- Joins an air piston to the plate that it moves, over a 40 mm stroke at up to 500 mm/s.
- Datum: the plate's back. The piston's seat, a 16 mm bore with a flat ledge, lies 77.5 mm behind it.
- An M8 bolt enters 14 mm at the plate end and another 13.5 mm at the piston end. The plate's bolt takes 12 N·m, with the rod held against turning.
- Between them the rod slides in a bearing, bored to 16 mm and then hard anodised, which closes it to about 15.98 mm, and in a U-cup seal 16 x 22 x 4. Both are slipped on over the plate end, and the retracted rod shows 11 mm ahead of the bearing.
- Loads: 1,257 N push, 1,056 N pull, and up to 4.8 kN of tension in a hard stop. A separate guide carries most of the side load.
- Oil-free air; 8,000 a year.

A seal and a bearing run on this surface without fresh oil, so it must be hard and smooth: C45 bright bar, turned, centreless ground, hard chromed and polished.

- It is ground to 15.9 mm. With 0.015 mm of chrome it runs in the bearing with about 0.05 mm of play.
- Both ends are tapped M8, 17 mm deep, so neither bolt bottoms.
- Two flats, 14 mm apart and 7 long, take a spanner. They stay outside the bearing when the rod is retracted.
- The seal goes on over this end, so the nose tapers at 30° for 2 mm and the flats run out at 30° as well. A square step would cut the lip.
- The weakest section in tension, through thread and flats, has about 139 mm². At 4.8 kN that is 35 MPa.

The model, in build123d:

```python
"""Piston rod."""

import math
from build123d import *

STROKE = 40
GAP = 10  # between plate and body
EDGE = 0.3  # broken edges
LEAD = 0.5  # lead-in chamfers
TAN30 = math.tan(math.radians(30))
DRILL_POINT = 140
M8 = (8, 1.25, 6.8)
THREAD_MOUTH = 0.4  # countersink beyond the thread's radius
ROD_D = 16
PISTON_ROD_D = ROD_D - 0.1
ROD_NOSE = 2  # 30 degree lead-in for the rod seal
ROD_AF = 14
ROD_FLAT_L = 7
ROD_THREAD, ROD_DRILL = 17, 20  # both ends
COLLAR_PILOT_END = 11
COLLAR_X = 1
SPACER_L = 10
SPACER_X = COLLAR_X + COLLAR_PILOT_END
BUMPER_T = 4.5
ROD_ENTRY = 1  # the rod's end, behind the piston's front face
PISTON_X = SPACER_X + SPACER_L + STROKE + BUMPER_T
PISTON_ROD_L = GAP + PISTON_X + ROD_ENTRY
HANGING = (Align.CENTER, Align.CENTER, Align.MAX)


def half_section(*points):
    """A turned piece's outline, as (diameter, z) corners."""
    with BuildSketch(Plane.XZ) as section:
        Polygon(*[(d / 2, z) for d, z in points], align=None)
    return section.sketch


def rims(part, *places):
    """The round edges of a turned piece at (diameter, z)."""
    return [e for e in part.edges().filter_by(GeomType.CIRCLE) for d, z in places
            if abs(2 * e.radius - d) < 1e-4 and abs(e.arc_center.Z - z) < 1e-4]


def point_length(d):
    return d / 2 / math.tan(math.radians(DRILL_POINT / 2))


def drilled_hole(d, deep):
    """A blind hole that ends in the drill's point, at the current locations."""
    Hole(d / 2, deep)
    with Locations((0, 0, -deep)):
        Cone(0, d / 2, point_length(d), align=HANGING, mode=Mode.SUBTRACT)


def chamfered_hole(d, deep, lead=EDGE):
    Hole(d / 2, deep)
    Cone(d / 2, d / 2 + lead, lead, align=HANGING, mode=Mode.SUBTRACT)


def tapped_hole(thread, deep, drill_deep=None):
    chamfered_hole(thread[0], deep, THREAD_MOUTH)
    if drill_deep:
        drilled_hole(thread[2], drill_deep)


nose_d = PISTON_ROD_D - 2 * ROD_NOSE * TAN30
with BuildPart() as rod:
    revolve(half_section((0, 0), (nose_d, 0), (PISTON_ROD_D, ROD_NOSE), (PISTON_ROD_D, PISTON_ROD_L), (0, PISTON_ROD_L)), Axis.Z)
    chamfer(rims(rod, (PISTON_ROD_D, PISTON_ROD_L)), LEAD)
    with Locations(-Plane.XY, Plane.XY.offset(PISTON_ROD_L)):
        tapped_hole(M8, ROD_THREAD, ROD_DRILL)
    with BuildSketch(Plane.YZ):
        Polygon((ROD_AF / 2, 0), (ROD_D / 2, 0), (ROD_D / 2, ROD_FLAT_L + (ROD_D - ROD_AF) / 2 / TAN30), (ROD_AF / 2, ROD_FLAT_L), align=None)
        mirror(about=Plane.YZ)
    extrude(amount=ROD_D / 2, both=True, mode=Mode.SUBTRACT)

result = rod.part
```
